One layer of the fixed magnetic core in a 28 mm two-phase stepping motor, 1.8° a step.

- The stack is 19 mm long and forms the motor's outside between two end caps: 28 mm square, corners cut by 2.
- Rotor: 16.00 mm across, 50 teeth, air gap 0.075 mm.
- Each cap is centred by a 16.13 mm spigot in the stack's bore.
- The rear cap's face has four conical pockets, 1.8 mm across and 0.9 deep, for pegs that stand out of the stack's end: one at 12.3 and 8 mm from the axis, the others at quarter turns from it.
- Four M2.5 tie screws pass through on a 23 mm square.
- Eight coils, four a phase, each of 52 turns of 0.2 mm wire, are needle-wound in place over plastic sleeves up to 1 mm thick.
- The layers must hold together before the tie screws go in.
- 76,000 a year; the same part serves other motors, so tooling can be shared.

Eight poles stand 45° apart, which is 6.25 rotor teeth, so neighbouring poles are a quarter tooth out of step, as two phases need. Each pole has five teeth at the rotor's 7.2° pitch on a shoe 4.6 mm wide. That leaves a slot mouth of about 1.7 mm for the winding needle.

The layers are stamped from 0.5 mm electrical steel, 38 to the stack. The poles are 2 mm wide. The ring outside the slots is 1.5 mm at its thinnest flats. With one phase on, each side of it carries half a pole's flux, which needs 1 mm. With both on, every other stretch between poles carries a whole pole's, so the coils' flux is a third denser there than in the poles. A 0.6 mm gusset behind each shoe leads the outer teeth's flux into the pole.

Four half-sheared pegs, 1 mm across, lock the layers in the die. The bore is stamped 0.1 mm small on the radius and honed as a stack to 16.15, so the steps between layers do not use up the air gap. Tie holes are 2.7 mm.

CAD program (build123d, mm):

```python
"""Stator lamination."""

from math import copysign, cos, radians, sin, sqrt, tan
from build123d import *

CLEARANCE = {2: 2.4, 2.5: 2.7, 3: 3.4}
FRAME, CORNER, CORNER_R = 28, 2, 1
TIE_PITCH = 23
LAMINATION_T = 0.5
POLES, POLE_TEETH, ROTOR_TEETH = 8, 5, 50
STATOR_BORE = 16.15
GAP_STOCK = 0.1
LOCK_D, LOCK_H, LOCK_GRIP = 1, 0.2, 0.02  # half-sheared pegs lock each lamination to the next in the die
STATOR_LOCK = (12.3, 8)
TOOTH_GAP = 0.65
TOOTH_GAP_ROOT = 0.5
POLE_TOOTH_H = 0.4
POLE_W, SHOE_W, SHOE_BACK, YOKE = 2, 4.6, 8.9, 12.5  # the last two from the axis
SHOE_GUSSET = 0.6  # behind each shoe, leads the outer teeth's flux into the pole
UP = (Align.CENTER, Align.CENTER, Align.MIN)


def rectangle_points(dx, dy):
    return [(i * dx / 2, j * dy / 2) for i, j in ((1, 1), (-1, 1), (-1, -1), (1, -1))]


def turned(point, angle):
    c, s = cos(radians(angle)), sin(radians(angle))
    return point[0] * c - point[1] * s, point[0] * s + point[1] * c


TIE_POINTS = rectangle_points(TIE_PITCH, TIE_PITCH)
STATOR_LOCKS = [turned(STATOR_LOCK, 90 * k) for k in range(4)]
POLE_ANGLES = [k * 360 / POLES for k in range(POLES)]
TOOTH_ANGLE = 360 / ROTOR_TEETH


def frame_corners():
    half = FRAME / 2
    return [turned(p, 90 * k) for k in range(4) for p in ((half, half - CORNER), (half - CORNER, half))]


def frame_outline():
    with BuildSketch() as outline:
        Polygon(*frame_corners(), align=None)
        fillet(outline.vertices(), CORNER_R)
    return outline.sketch


def slot_wall(gap, short=0.0, gusset=0.0):
    """The wall of the winding slot that follows the pole on +X, gap inside the steel, from shoe tip to shoe tip, or short of them."""
    shoe, pole = SHOE_BACK + gap, POLE_W / 2 + gap
    root = [(shoe, pole + gusset), (shoe + gusset, pole)] if gusset else [(shoe, pole)]
    half = [(shoe, SHOE_W / 2 - short), *root, (YOKE - gap, pole)]
    corner = (YOKE - gap, (YOKE - gap) * tan(radians(180 / POLES)))
    return [*half, corner, *[turned((x, -y), 360 / POLES) for x, y in reversed(half)]]


def slot_outline():
    mouth = (STATOR_BORE / 2 - 1, SHOE_W / 2)
    return [mouth, *slot_wall(0, gusset=SHOE_GUSSET), turned((mouth[0], -mouth[1]), 360 / POLES)]


def tooth_gap(rim, depth):
    """The corners of a gap on +X, from the radius rim to its root at rim + depth; its mouth runs on through the honing stock."""
    root = TOOTH_GAP_ROOT / 2
    half = TOOTH_GAP / 2 + (TOOTH_GAP / 2 - root) * GAP_STOCK / abs(depth)
    mouth = sqrt((rim - copysign(GAP_STOCK, depth)) ** 2 - half**2)
    return [(mouth, -half), (rim + depth, -root), (rim + depth, root), (mouth, half)]


POLE_GAP_ANGLES = [pole + (k - (POLE_TEETH - 2) / 2) * TOOTH_ANGLE for pole in POLE_ANGLES for k in range(POLE_TEETH - 1)]


def interlocked(plate, points):
    """A lamination with a peg above and a pit below each point."""
    with BuildPart() as lamination:
        add(plate)
        with Locations(*points):
            Cylinder(LOCK_D / 2, LAMINATION_T + LOCK_H, align=UP)
            Cylinder((LOCK_D - LOCK_GRIP) / 2, LOCK_H, align=UP, mode=Mode.SUBTRACT)
    return lamination.part


outline = frame_outline()
with BuildPart() as lamination:
    with BuildSketch():
        add(outline)
        Circle(STATOR_BORE / 2, mode=Mode.SUBTRACT)
        with PolarLocations(0, POLES):
            Polygon(*slot_outline(), align=None, mode=Mode.SUBTRACT)
        with Locations(*[Rot(0, 0, angle) for angle in POLE_GAP_ANGLES]):
            Polygon(*tooth_gap(STATOR_BORE / 2, POLE_TOOTH_H), align=None, mode=Mode.SUBTRACT)
        with Locations(*TIE_POINTS):
            Circle(CLEARANCE[2.5] / 2, mode=Mode.SUBTRACT)
    extrude(amount=LAMINATION_T)

result = interlocked(lamination.part, STATOR_LOCKS)
```
